The last gear of a servo is also its shaft: it swings ±90° and carries 0.43 N·m at stall plus 43 N sideways at its top. Heights run from a fixed shoulder at z 0: a 5.2 mm journal stands on it to z 3.8 mm, a bush of 6.08 mm bore sits at z 10.3 to 13.3, and the arm takes the 25-tooth, 5.9 mm spline from z 14.7 to 18.3 with a 2.6 mm self-tapping screw. The driver, 11.1 mm away, has 10 teeth (module 0.6, 25°, shift +0.3) from z 0.15 to 6.15, with a 14.7 mm wheel above it; a 3 mm sensor shaft with 1.8 mm flats reaches z 7 and must follow without play. Fixed lugs, from 4.3 mm radius outward and above z 7.1, limit travel to ±95°; make 200,000 a year.

One acetal moulding joins wheel, bearings and spline, so no joint between them can slip. The 11.1 mm centres call for 27 teeth; the face is 5.3 mm. The wheel is cored from below to a 2 mm web with six ribs, which avoids a thick disc that would sink and pull the teeth out of round.

The lower bore is 5.28 mm, for 0.08 mm of play on the journal, and the shaft is 6.0 mm in the bush. At the spline's 5.4 mm root, with the screw's pilot hole taken out, stall torsion is 430 / 30 = 14 MPa.

A plain slot would let the sensor lag, so the slot is 2.0 mm wide and four beads inside it stand 1.74 mm apart. They crush on the 1.8 mm flats, yet let the sensor's shaft lean a little.

A tab 3.4 mm wide reaches 7 mm out, on the side away from the driver, and meets the lugs with about 76 N at stall.

The model, in build123d:

```python
"""Output gear. Its z = 0 is the wheel's underside, 0.15 mm above the fixed shoulder.

DECK, BUSH_Z and OUT_TOP are heights above the servo's underside, where that shoulder lies at 24.5.
"""

import math
from build123d import *

DRAFT = 0.6
RIB_T = 1.0
CRUSH_RIB_D = 0.5
LEAD_IN = 0.3
INSIDE_R = 0.3
SHAFT_CLEARANCE = 0.45
JOURNAL_PLAY = 0.08
KEY_PLAY, KEY_CRUSH = 0.2, 0.06  # the sensor's flats: clear of the slot in the output gear, tight between its beads
STAGE_4 = (0.6, 10, 27, 0.3, 25, 0.03)
PINION_ADDENDUM, WHEEL_ADDENDUM, ROOT_CLEARANCE = 0.9, 1.0, 0.25  # in modules
DECK = 20.0
END_PLAY, WHEEL_GAP = 0.15, 0.7  # with all end play taken up, two wheels stay 0.25 apart
GEAR_1_FACE = 1.2
GEAR_2_FACE = 1.7
OUT_FACE = 5.3
GEAR_1_Z = DECK + 0.35
GEAR_2_Z = GEAR_1_Z + GEAR_1_FACE + WHEEL_GAP
GEAR_3_Z = OUT_Z = GEAR_2_Z + GEAR_2_FACE + WHEEL_GAP
JOURNAL_D = 5.2
JOURNAL_H = 3.8
OUT_TOP = 42.8
OUT_WEB, OUT_RIM_D, OUT_HUB_D, OUT_RIBS = 2.0, 11.4, 7.4, 6
COLLAR_D, SHAFT_D = 7.0, 6.0
SPLINE_D, SPLINE_L, SPLINE_BREAK = 5.9, 3.6, 0.7
SPLINE_TEETH, SPLINE_ROOT_D = 25, 5.4
ARM_SCREW_PILOT, ARM_SCREW_DEPTH = 2.1, 8.0  # for a 2.6 self-tapping arm screw
KEY_DEPTH, KEY_BEAD_X, KEY_BEAD_L = 3.6, 0.8, 2.4
TAB_W, TAB_R, TAB_H = 3.4, 7.0, 3.6
BUSH_Z = 34.8
POT_SHAFT_D = 3.0
POT_FLATS = 1.8


def lean(height):
    """How far a drafted wall moves in over that height."""
    return abs(height) * math.tan(math.radians(DRAFT))


def rectangle(x0, x1, width, radius=0.0, y=0.0):
    with BuildSketch() as plan:
        with Locations(((x0 + x1) / 2, y)):
            RectangleRounded(x1 - x0, width, radius) if radius else Rectangle(x1 - x0, width)
    return plan.sketch


def drafted(plan, z0, z1, mode=Mode.ADD, angle=DRAFT, end_r=0.0, lead_in=0.0):
    """A plan at z0, drawn up or down to z1 and narrowing on the way; end_r rounds its edges there, lead_in chamfers them."""
    start = Plane((0, 0, z0), z_dir=(0, 0, z1 - z0))
    with BuildPart() as prism:
        extrude(Pos(0, 0, z0) * plan, abs(z1 - z0), dir=start.z_dir)
        if angle:
            draft([face for face in prism.faces() if abs(face.normal_at().Z) < 0.5], start, angle)
        end = prism.edges().group_by(Axis.Z)[-1 if z1 > z0 else 0]
        if end_r:
            fillet(end, end_r)
        if lead_in:
            chamfer(end, lead_in)
    add(prism.part, mode=mode)


def turned(profile, places=((0, 0),), mode=Mode.ADD):
    """A round feature about an upright axis at each place; the profile is (diameter, z) from one end to the other."""
    for x, y in places:
        with BuildSketch(Plane.XZ) as section:
            Polygon((0, profile[0][1]), *[(d / 2, z) for d, z in profile], (0, profile[-1][1]), align=None)
        revolve((Pos(x, y) * section.sketch).faces(), Axis((x, y, 0), (0, 0, 1)), mode=mode)


def peg(d, z0, z1, places=((0, 0),), mode=Mode.ADD):
    """A drafted boss or cored hole: d across at z0, narrowing toward z1."""
    turned([(d, z0), (d - 2 * lean(z1 - z0), z1)], places, mode)


def seat(d, mouth, floor, places=((0, 0),), tapered=False):
    """A bore with a lead-in at its mouth; one that fits has no draft."""
    step = math.copysign(LEAD_IN, floor - mouth)
    turned([(d + 2 * LEAD_IN, mouth), (d, mouth + step), (d - 2 * tapered * lean(floor - mouth), floor)], places, Mode.SUBTRACT)


def blend_rings(part, *heights):
    """Rounds the ring-shaped inside corners at these heights."""
    fillet([edge for edge in part.edges() if edge.is_closed and any(abs(edge.center().Z - z) < 0.001 for z in heights)], INSIDE_R)


def toothed(stage, teeth, shift, addendum, mate_addendum, phase):
    """An involute spur gear's outline, a tooth centred at the phase angle. Each root is one full round, tangent to both flanks."""
    module, alpha, thinning = stage[0], math.radians(stage[4]), stage[5]
    pitch_r = module * teeth / 2
    base_r, tip_r = pitch_r * math.cos(alpha), pitch_r + module * (addendum + shift)
    root_r = pitch_r - module * (mate_addendum + ROOT_CLEARANCE - shift)
    at_pitch = (math.pi / 2 + 2 * shift * math.tan(alpha) - thinning / module) / teeth

    def roll(r):
        return math.acos(min(base_r / r, 1))

    def half_tooth(r):
        return at_pitch + math.tan(alpha) - alpha - math.tan(roll(r)) + roll(r)

    def flank(r, tooth, side):
        return Vector(r, 0).rotate(Axis.Z, phase + 360 * tooth / teeth + side * math.degrees(half_tooth(r)))

    def bottom(r):
        """The radius down to which a round reaches that leaves the flanks at r."""
        half_gap = math.pi / teeth - half_tooth(r)
        return r * (math.cos(half_gap) - math.sin(half_gap) * math.tan(math.pi / 4 - (half_gap + roll(r)) / 2))

    blend_r = next(r for r in (root_r + k * module / 100 for k in range(100)) if bottom(r) >= root_r)
    foot_r = max(base_r, blend_r)
    edges, radii = [], [foot_r + (tip_r - foot_r) * (k / 6) ** 2 for k in range(7)]
    for k in range(teeth):
        edges += [Edge.make_spline([flank(r, k, side) for r in radii]) for side in (-1, 1)]
        edges.append(Edge.make_line(flank(tip_r, k, -1), flank(tip_r, k, 1)))
        edges.append(Edge.make_three_point_arc(flank(blend_r, k, 1), flank(bottom(blend_r), k + 0.5, 0), flank(blend_r, k + 1, -1)))
        if foot_r > blend_r:
            edges += [Edge.make_line(flank(blend_r, k, side), flank(foot_r, k, side)) for side in (-1, 1)]
    return Face(Wire(edges))


def wheel(stage, facing):
    """The stage's wheel, with a gap toward its pinion."""
    return toothed(stage, stage[2], -stage[3], WHEEL_ADDENDUM, PINION_ADDENDUM, facing + 180 / stage[2])


def teeth_between(gear, z0, z1):
    extrude(Pos(0, 0, z0) * gear, z1 - z0, dir=(0, 0, 1))


def keyed_end(d, flats):
    """A round with two flats."""
    with BuildSketch() as end:
        Circle(d / 2)
        Rectangle(2 * d, flats, mode=Mode.INTERSECT)
    return end.sketch


height, web_z = OUT_TOP - OUT_Z, OUT_FACE - OUT_WEB
collar_top, spline_z = BUSH_Z - END_PLAY - OUT_Z, OUT_TOP - OUT_Z - SPLINE_L
with BuildPart() as gear:
    # Spline, its end broken so that an arm slides on
    with BuildSketch(Plane.XY.offset(spline_z)):
        tooth = [(SPLINE_ROOT_D, -0.4), (SPLINE_D, -0.1), (SPLINE_D, 0.1), (SPLINE_ROOT_D, 0.4)]
        Polygon(*[Vector(d / 2, 0).rotate(Axis.Z, (k + part) * 360 / SPLINE_TEETH) for k in range(SPLINE_TEETH) for d, part in tooth], align=None)
    extrude(amount=SPLINE_L)
    turned([(SHAFT_D, spline_z), (SHAFT_D, height - SPLINE_BREAK), (SHAFT_D - 0.45, height - 0.2), (SHAFT_D - 2 * SPLINE_BREAK, height)], mode=Mode.INTERSECT)
    # Wheel, cored from below and ribbed
    teeth_between(wheel(STAGE_4, 180), 0, OUT_FACE)
    peg(OUT_RIM_D, 0, web_z, mode=Mode.SUBTRACT)
    peg(OUT_HUB_D, web_z, 0)
    blend_rings(gear, web_z)
    for k in range(OUT_RIBS):
        drafted(Rot(0, 0, k * 360 / OUT_RIBS) * rectangle(OUT_HUB_D / 2 - 0.5, OUT_RIM_D / 2 + 0.3, RIB_T), web_z, 0)
    # Collar under the bush, journal and stop tab
    turned([(COLLAR_D, OUT_FACE), (COLLAR_D - 2 * lean(collar_top - OUT_FACE), collar_top), (SHAFT_D, collar_top), (SHAFT_D, spline_z)])
    blend_rings(gear, OUT_FACE)
    drafted(rectangle(0, TAB_R, TAB_W), OUT_FACE, OUT_FACE + TAB_H)
    # Bore for the deck's journal and pilot for the arm screw
    seat(JOURNAL_D + JOURNAL_PLAY, 0, JOURNAL_H)
    seat(ARM_SCREW_PILOT + 0.05, height, height - ARM_SCREW_DEPTH, tapered=True)
    # Slot that guides the potentiometer's flats
    slot_l, slot_w = POT_SHAFT_D + SHAFT_CLEARANCE, POT_FLATS + KEY_PLAY
    slot, mouth = keyed_end(slot_l, slot_w), keyed_end(slot_l + 2 * LEAD_IN, slot_w + 2 * LEAD_IN)
    loft([Pos(0, 0, JOURNAL_H) * mouth, Pos(0, 0, JOURNAL_H + LEAD_IN) * slot], ruled=True, mode=Mode.SUBTRACT)
    extrude(Pos(0, 0, JOURNAL_H) * slot, KEY_DEPTH, mode=Mode.SUBTRACT)
    # Four beads crush on the end of the flats: they turn the shaft without play, and let it lean and slip endwise
    floor, bead_y = JOURNAL_H + KEY_DEPTH, (POT_FLATS - KEY_CRUSH + CRUSH_RIB_D) / 2
    bead = [(CRUSH_RIB_D, floor), (CRUSH_RIB_D, floor - KEY_BEAD_L + 2 * LEAD_IN), (CRUSH_RIB_D - LEAD_IN, floor - KEY_BEAD_L)]
    turned(bead, [(i * KEY_BEAD_X, j * bead_y) for i in (-1, 1) for j in (-1, 1)])

result = gear.part
```
